This part closes the underside of a two-wheeled balancing transporter against stones and spray, carries a loudspeaker and two push-in rubber feet on which the parked machine leans back, and must lift straight down for service; a rider who steps on with one leg while it is parked can put up to 1,000 N on one of them. From the axle's centre at the machine's middle (x sideways, y rearward, z up), it hangs on M4 screws under seats at (±105, -84, -39) and (±99, 89, -10), the rear ones 8.8 mm across, meets the body shells' lips at z = -42 in front and z = -24 to -50 behind, and takes the feet, with 4 mm stems, at (±99, 103) and the 40 mm loudspeaker, with lugs at ±25 mm, at (0, -62). Tyres of 88 mm radius turn from x = ±134 outward, the chassis sides stand at ±128, hubs of 18.3 mm radius begin at ±131, the ground is at z = -88, and we make 20,000 a year.

Stones and kerbs will hit this cover, so it is polypropylene, which dents rather than cracks. It is injection moulded with a 2.5 mm wall and drawn vertically.

It has to come down past the axles. The side wall between chassis and tyre therefore has a slot about 40 mm wide, open at the top, which clears the hub. That wall has only the 3 mm from x = 128 to 131. It is 3 mm thick at the root and tapers to 1.4 mm at the top, which gives the mould its draft.

The four screws sit at the bottom of 9 mm wells in columns that reach up to the seats, so their heads can't scrape the ground. Each foot is 14 mm behind a rear column, which passes its load up to the chassis; whether the floor between them bears 1,000 N is to be tested. As the foot lies outside the screws, the column takes 1,000 × 187 / 173 = 1,080 N. The seat is narrower than the well, and so shears the well's end. An end as thin as the 2.5 mm wall would take 1,080 / (π × 8.8 × 2.5) = 16 MPa, and polypropylene yields in shear at about 15 to 20 MPa. The ends of the two rear wells are therefore 4 mm thick, which brings this down to 1,080 / (π × 8.8 × 4) = 10 MPa. An M4 screw 12 mm long still reaches 8 mm into the chassis there.

The lowest face is at z = -56, 32 mm above the ground. A ring centres the loudspeaker over five slots, 2 mm wide, and two posts take its screws.

CAD program (build123d, mm):

```python
"""Bottom cover."""

import math
from functools import cache
from build123d import *

TYRE_R = 88
WALL = 2.5  # of all shells
FAR = 300  # beyond the body, for cuts that go right through
CUT, KEEP, ASIDE = Mode.SUBTRACT, Mode.INTERSECT, Mode.PRIVATE
SIDE_SEAM = 7
FRONT_ROWS = [
    (-60, -102, (6, -101.5), (30, -101), (197, -81), 203),
    (-7, -132, (6, -131.3), (30, -130), (203, -95), 207),
    (20, -134, (24, -128), (60, -126), (207, -94), 210),
    (55, -128, (37, -120), (100, -116), (210, -91), 213),
    (85, -117, (42, -109), (138, -102), (207, -84), 211),
    (105, -108, (44, -101), (158, -91), (196, -80), 201),
    (128, -97, (45, -91), (166, -79), (178, -75), 183),
]
REAR_ROWS = [
    (-60, 122, (30, 121), (90, 113), (195, 84), 203),
    (-7, 167, (30, 166), (56, 163), (197, 113), 207),
    (20, 171, (34, 169), (68, 165), (200, 114), 210),
    (55, 171, (42, 165), (118, 148), (203, 111), 213),
    (85, 170, (46, 158), (160, 125), (200, 108), 211),
    (105, 163, (46, 152), (162, 115), (189, 103), 201),
    (128, 154, (46, 143), (154, 105), (172, 96), 183),
]
FRONT_CORNER, REAR_CORNER = (30, 48), (14, 30)  # length of the rounding along the end and along the side
BUMPER_LOW = -42
TAIL_EDGE = [(0, -24), (50, -24, 20), (85, -30, 20), (178, -31, 6), (190, -50, 3), (220, -50)]
BELLY = [(45, -44, 40), (95, -56, 20), (230, -56)]  # (x, z)
COVER_RIM, WELL_X, WELL_TOP = BUMPER_LOW + 0.6, 131, 34  # the cover ends at the lips of the shells, and so comes off by itself
COVER_SCREWS = [(105, -84, -39), (99, 89, -10)]  # x, y, and z of the top of the cover's boss
WELL_ENDS = WALL, 4  # thickness of the wells' ends, front and rear; the rear ones bear the load of the feet
FOOT = (99, 103)
SPEAKER, SPEAKER_LUGS, SPEAKER_SEAT = (0, -62), 25, 6


def spot(axis, u, v, w):
    """The point (u, v) of a view along the axis, at station w. Views: x shows (y, z), y shows (x, z), z shows (x, y)."""
    return Vector(*{"x": (w, u, v), "y": (u, w, v), "z": (u, v, w)}[axis])


def tan(degrees):
    return math.tan(math.radians(degrees))


def rect(u0, u1, v0, v1):
    return [(u0, v0), (u1, v0), (u1, v1), (u0, v1)]


def both(points):
    """The points and their mirror images."""
    return [*points, *((-p[0], *p[1:]) for p in reversed(points) if p[0])]


def grown(corners, grow, r=0):
    """The corners of a polygon that is grown all round: place, radius, and the ways in and out."""
    flat = [Vector(*c[:2]) for c in corners]
    hand = math.copysign(1, sum(a.cross(b).Z for a, b in zip(flat, flat[1:] + flat[:1])))
    for k, corner in enumerate(corners):
        come, go = (flat[k] - flat[k - 1]).normalized(), (flat[(k + 1) % len(flat)] - flat[k]).normalized()
        point, radius = flat[k] + (come + go).cross(Vector(0, 0, hand)) * (grow / (1 + come.dot(go))), corner[2] if len(corner) > 2 else r
        yield point, radius and max(radius + math.copysign(1, come.cross(go).Z * hand) * grow, 0.3), come, go


def sketch(axis, corners, at, r=0, grow=0):
    """A polygon with corners of radius r (or a corner's own third number), grown all round."""
    bends = []
    for point, radius, come, go in grown(corners, grow, r):
        turn = math.radians(come.get_angle(go))
        if radius:
            reach, crown = radius * math.tan(turn / 2), radius / math.cos(turn / 2) - radius
            bends.append([point - come * reach, point + (go - come).normalized() * crown, point + go * reach])
        else:
            bends.append([point])
    bends = [[spot(axis, p.X, p.Y, at) for p in bend] for bend in bends]
    edges = []
    for bend, after in zip(bends, bends[1:] + bends[:1]):
        edges += [Edge.make_three_point_arc(*bend)] if len(bend) > 1 else []
        edges += [Edge.make_line(bend[-1], after[0])] if (bend[-1] - after[0]).length > 1e-6 else []
    return Face(Wire(edges))


def pad(axis, outlines, start, end, draft=0, r=0, grow=0, mode=Mode.ADD):
    """Extrudes one polygon, or several, from start to end. It narrows on its way by the draft."""
    way = spot(axis, 0, 0, end - start).normalized()
    outlines = outlines if isinstance(outlines[0], list) else [outlines]
    faces = [sketch(axis, o if sketch(axis, o, start, r).normal_at().dot(way) > 0 else o[::-1], start, r, grow) for o in outlines]
    return extrude(faces, amount=abs(end - start), dir=way, taper=draft, mode=mode)


def pocket(*sizes, **more):
    return pad(*sizes, **more, mode=CUT)


def boss(axis, centres, d, start, end, draft=0, mode=Mode.ADD):
    """Round bosses, d across at start. They narrow toward end by the draft, or widen if it is negative."""
    way, length = spot(axis, 0, 0, end - start), abs(end - start)
    planes = [Plane(spot(axis, *c[:2], start), z_dir=way) for c in centres]
    rods = [Solid.make_cone(d / 2, d / 2 - length * tan(draft), length, p) if draft else Solid.make_cylinder(d / 2, length, p) for p in planes]
    return Part(rods) if mode is ASIDE else add(rods, mode=mode)


def bore(*sizes, **more):
    return boss(*sizes, **more, mode=CUT)


def plan_of(row):
    return [Vector(0, row[1]), *(Vector(*p) for p in row[2:5]), Vector(row[5], SIDE_SEAM)]


def level(rows, k, depth, corner):
    """The left half of one level of the skin, so deep under the paint."""
    here, under, over = rows[k], rows[max(k - 1, 0)], rows[min(k + 1, len(rows) - 1)]
    plan, way = plan_of(here), math.copysign(1, here[1])
    outward = [(b - a).normalized().cross(Vector(0, 0, -way)) for a, b in zip(plan, plan[1:])]
    points = []
    for i, point in enumerate(plan):
        a, b = outward[max(i - 1, 0)], outward[min(i, 3)]
        out = Vector(0, way) if i == 0 else Vector(1, 0) if i == 4 else (a + b) / (1 + a.dot(b))
        lean = (plan_of(over)[i] - plan_of(under)[i]).dot(out.normalized()) / (over[0] - under[0])
        points.append(point - out * (depth * math.hypot(1, lean)) + Vector(0, 0, here[0]))
    middle, ridge, crease, apex, seam = points
    start = apex + (crease - apex).normalized() * min(corner[0] - depth / 2, 0.6 * (crease - apex).length)
    end = apex + (seam - apex).normalized() * (corner[1] - depth / 2)
    centre = Vector(0, SIDE_SEAM, here[0])
    lines = [(end, seam), (seam, centre), (centre, middle), (middle, ridge), (ridge, crease), (crease, start)]
    return Wire([Edge.make_bezier(start, apex, end), *(Edge.make_line(*line) for line in lines)])


@cache
def skin(end, depth=0):
    """The left half of the body's "front" or "rear", lofted through its levels, with a crease at the chin."""
    rows, corner = (FRONT_ROWS, FRONT_CORNER) if end == "front" else (REAR_ROWS, REAR_CORNER)
    levels = [level(rows, k, depth, corner) for k in range(len(rows))]
    with BuildPart() as body:
        add(Solid.make_loft(levels[1:]))
        add(Solid.make_loft(levels[:2], ruled=True))
    return body.part


@cache
def belly(depth=0):
    """The left half of the underside, which tucks in behind the bumper and the rear fascia."""
    with BuildPart() as body:
        add([skin("front", WALL + 0.5 + depth), skin("rear", WALL + 0.5 + depth)])
        pad("y", both([*BELLY, (230, 10)]), -FAR, FAR, grow=-depth, mode=KEEP)
    return body.part


def cover_wells():
    for (x, y, top), thick in zip(COVER_SCREWS, WELL_ENDS):
        bore("z", [(x, y)], 9, top - thick, -70, -1)


def speaker_slots():
    pocket("z", [rect(SPEAKER[0] + x - 1, SPEAKER[0] + x + 1, SPEAKER[1] - 12, SPEAKER[1] + 12) for x in range(-12, 13, 6)], -60, -30, r=0.9)


with BuildPart() as room:
    add(belly(WALL))
    for x, y, top in COVER_SCREWS:
        bore("z", [(x, y)], 13.5, top, -70, -1)
with BuildPart() as cover:
    add(belly())
    with BuildPart(mode=CUT):
        pad("y", rect(-1, 220, COVER_RIM, 20), -FAR, 0)
        pad("y", [(-1, TAIL_EDGE[0][1]), *TAIL_EDGE[1:], (220, 20), (-1, 20)], 0, FAR)
        for x, y, top in COVER_SCREWS:
            bore("z", [(x, y)], 13.52, top, -70, -1)
    add(room.part, mode=CUT)
    bore("x", [(0, 0)], 2 * TYRE_R + 10, WELL_X, FAR)
    pocket("x", rect(-FAR, 0, -70, 0), WELL_X, FAR)
    with BuildPart():  # the wall of the wheel well
        pad("y", [(WELL_X - 3, -55), (WELL_X, -55), (WELL_X - 0.8, WELL_TOP), (WELL_X - 2.2, WELL_TOP)], -78, 98)
        pocket("x", [(-22, 40), (-20, -20, 19), (20, -20, 19), (22, 40)], 0, FAR)
        pad("x", [(-78, -55), (98, -55), (96, WELL_TOP), (-74, WELL_TOP)], 0, FAR, mode=KEEP)
    cover_wells()
    bore("z", COVER_SCREWS, 4.5, -45, 0)
    bore("z", [FOOT], 4, -70, -40)
    mirror(about=Plane.YZ)
    boss("z", [SPEAKER], 44, BELLY[0][1] + 1, BELLY[0][1] + 7, 1)
    floor, lugs = BELLY[0][1] + WALL, both([(SPEAKER_LUGS, SPEAKER[1])])
    boss("z", lugs, 5.6, floor - 1, floor + SPEAKER_SEAT, 1)
    bore("z", lugs, 1.8, floor + SPEAKER_SEAT, floor, 0.5)
    bore("z", [SPEAKER], 40.3, floor, floor + SPEAKER_SEAT, -1)
    speaker_slots()

result = cover.part
```
